The lid of a pallet truck's right shoulder surrounds a battery that people lift out by hand. With x from the truck's middle, y from its front face and z from the floor, the battery fills x 176 to 386 and y 34 to 190, and its top is at z 706. Two steel guide rails on its back reach y 193, and pass through the lid as it is lifted. The shoulder's 1.5 mm side panel ends at z 676; its outside stands at x 418, with a front corner of 40 mm radius at y 34, and its rear face at y 338 has two 3.3 mm holes at x 200 and 370, z 665. A steel bulkhead's top edge lies at z 676, y 194 to 204. The tower's side stands at x 133 behind y 260 and runs inward by a tenth going forward. The lid must take knocks from a 14.5 kg battery and a leaning hand. 200 a year are needed.

A lid with a drafted well, hidden lips and sloped edges suits moulded ABS, here with 2.5 mm walls. It is open underneath and pulls straight up, with 1° of draft in the well. The two screw holes lie across that pull, and are drilled after moulding.

The well runs from x 174.5 to 387.5 and back to y 194. That leaves 1.5 mm beside the battery and 4 mm behind it, of which its rails take 3 mm as they pass, and it stays open to the front. The well's rear wall stands on the bulkhead's top edge, which takes the knocks.

The top is level with the battery at z 706. The front and outer edges fall off by 28 mm to meet the side panel flush. Toward the tower a 7 mm bevel rises along its side, with a 0.5 mm gap below.

A lip 100 mm long tucks inside the side panel, and a second one hangs over the panel's rear face and takes two 4.2 mm tapping screws. So only two screws hold the lid, both at the back.

CAD program (build123d, mm):

```python
"""Shoulder cap right."""

import math
from build123d import *

SKIN_T = 1.5
WALL = 2.5
DRAFT = 1
RIB_DRAFT = 0.6
CLEAR = {3: 3.4, 3.5: 3.9, 4: 4.5, 4.2: 4.6, 5: 5.5, 6: 6.6, 8: 9, 10: 11, 12: 13.5}  # holes for screws
SLIP = 0.2  # between the lip and the inside of the side panel
SEAM = 0.5  # between covers
BAY_X = 166
BAY_T = 8
BULK_Y = 194
FRAME_TOP = 676
BAY_OUT = BAY_X + BAY_T
TAPER = 0.1
TOWER_X = 133
TOWER_KNEE = 260
SHOULDER_X, SHOULDER_Y, SHOULDER_END, SHOULDER_R = 418, 34, 338, 40
SHOULDER_TOP = 706
SHOULDER_CHAMFER = 28
COVE, COVE_LAND = 7, 2  # the bevel in which a shoulder rises to the tower's side, and the land on top of it
SHOULDER_CAP_SCREWS = ((200, 665), (370, 665))
BATTERY_X = 281
WELL_OUT = 2 * BATTERY_X - BAY_OUT
DOWN = (0, 0, -1)
REAR = (0, 1, 0)


def sin(angle):
    return math.sin(math.radians(angle))


def run(*points):
    """Edges through the points; a third number rounds that corner."""
    spots, edges = [Vector(*p[:2]) for p in points], []
    last = spots[0]
    for before, at, after, point in zip(spots, spots[1:], spots[2:], points[1:]):
        come, go = (at - before).normalized(), (after - at).normalized()
        reach = point[2] * math.tan(math.acos(come.dot(go)) / 2) if len(point) > 2 else 0
        if (at - come * reach - last).length > 1e-6:
            edges.append(Edge.make_line(last, at - come * reach))
        last = at + go * reach
        if reach:
            edges.append(Edge.make_tangent_arc(at - come * reach, come, last))
    return edges + [Edge.make_line(last, spots[-1])] * ((spots[-1] - last).length > 1e-6)


def outline(*points):
    """A face within the points; the first corner is sharp."""
    return Face(Wire(run(*points, points[0])))


def pointing(way, *points):
    """Places whose z axis points that way."""
    return [Plane(p, z_dir=way).location for p in points]


def bores(d, depth, places, point=False):
    """Holes in the open part, each going in against its place's z axis; with the drill's point if they are blind."""
    with Locations(*places):
        Cylinder(d / 2, depth, align=(Align.CENTER, Align.CENTER, Align.MAX), mode=Mode.SUBTRACT)
        if point:
            with Locations((0, 0, -depth)):
                Cone(0, d / 2, 0.3 * d, align=(Align.CENTER, Align.CENTER, Align.MAX), mode=Mode.SUBTRACT)


def rib(x, y, z):
    """A moulded wall in the open part: it hangs from its three spans' top, and thins toward its lower edge."""
    extrude(Plane.XY.offset(z[1]) * outline((x[0], y[0]), (x[0], y[1]), (x[1], y[1]), (x[1], y[0])), z[1] - z[0], dir=DOWN, taper=RIB_DRAFT)


def handed(part, side):
    """The right-hand piece for side 1, its mirror image for -1."""
    return part if side > 0 else mirror(part, Plane.YZ)


def tower_side_x(y):
    return TOWER_X - TAPER * (TOWER_KNEE - y)


SHOULDER_CAP_END = SHOULDER_END + WALL


def shoulder_cap_body(depth=0):
    """The right shoulder cap as a solid, or what lies so deep under its skin."""
    eaves = SHOULDER_TOP - SHOULDER_CHAMFER

    def level(z):
        step, inner = max(z - eaves + 1.4 * depth, depth), SEAM + depth + (z - FRAME_TOP) * sin(DRAFT)
        front, rear = SHOULDER_Y + step, SHOULDER_CAP_END - depth - (step - depth) / 2
        return Plane.XY.offset(z) * outline((tower_side_x(front) + inner, front), (SHOULDER_X - step, front, SHOULDER_R - step), (SHOULDER_X - step, rear),
                                            (TOWER_X + inner, rear), (TOWER_X + inner, TOWER_KNEE))

    def cove(y, z):
        foot, land, low, top = tower_side_x(min(y, TOWER_KNEE)) + 3 * SEAM + depth, COVE_LAND - 0.4 * depth, z - 1.4 * depth - 1, z + COVE - 2 * depth
        return Plane.XZ.offset(-y) * outline((foot, low), (foot + land + top - low, low), (foot + land, top), (foot + SEAM / 2, top))

    with BuildPart() as body:
        loft([level(z) for z in (FRAME_TOP, eaves - 0.4 * depth, SHOULDER_TOP - depth)], ruled=True)
        start, brow, end = 2 + depth, SHOULDER_Y + SHOULDER_CHAMFER, SHOULDER_CAP_END - SHOULDER_CHAMFER / 2 - depth - 1
        loft([cove(SHOULDER_Y + start, eaves + start), *(cove(y, SHOULDER_TOP) for y in (brow, TOWER_KNEE, end))], ruled=True)  # up the chamfer and along the tower's side
        with BuildSketch(Plane.XY.offset(FRAME_TOP)):
            with Locations((BATTERY_X, 0)):
                RectangleRounded(WELL_OUT - BAY_OUT - 2 * SEAM + 2 * depth, 2 * (BULK_Y + depth), 3 + depth)
        extrude(amount=SHOULDER_TOP - FRAME_TOP + 1, taper=-DRAFT, mode=Mode.SUBTRACT)  # the battery's well
    return body.part


side = 1
drilled = True

skin, room, inside = shoulder_cap_body(), shoulder_cap_body(WALL), SHOULDER_X - SKIN_T - SLIP
with BuildPart() as cap:
    add(skin)
    add(room, mode=Mode.SUBTRACT)
    rib((inside - WALL, inside), (SHOULDER_Y + SHOULDER_R + 10, BULK_Y - 10), (FRAME_TOP - 10, FRAME_TOP + 3))  # lip in the shoulder side
    rib((TOWER_X + 10, SHOULDER_X - 10), (SHOULDER_END, SHOULDER_CAP_END), (SHOULDER_CAP_SCREWS[0][1] - 9, FRAME_TOP))  # and one over its return
    if drilled:
        bores(CLEAR[4.2], WALL, pointing(REAR, *((x, SHOULDER_CAP_END, z) for x, z in SHOULDER_CAP_SCREWS)))

result = handed(cap.part, side)
```
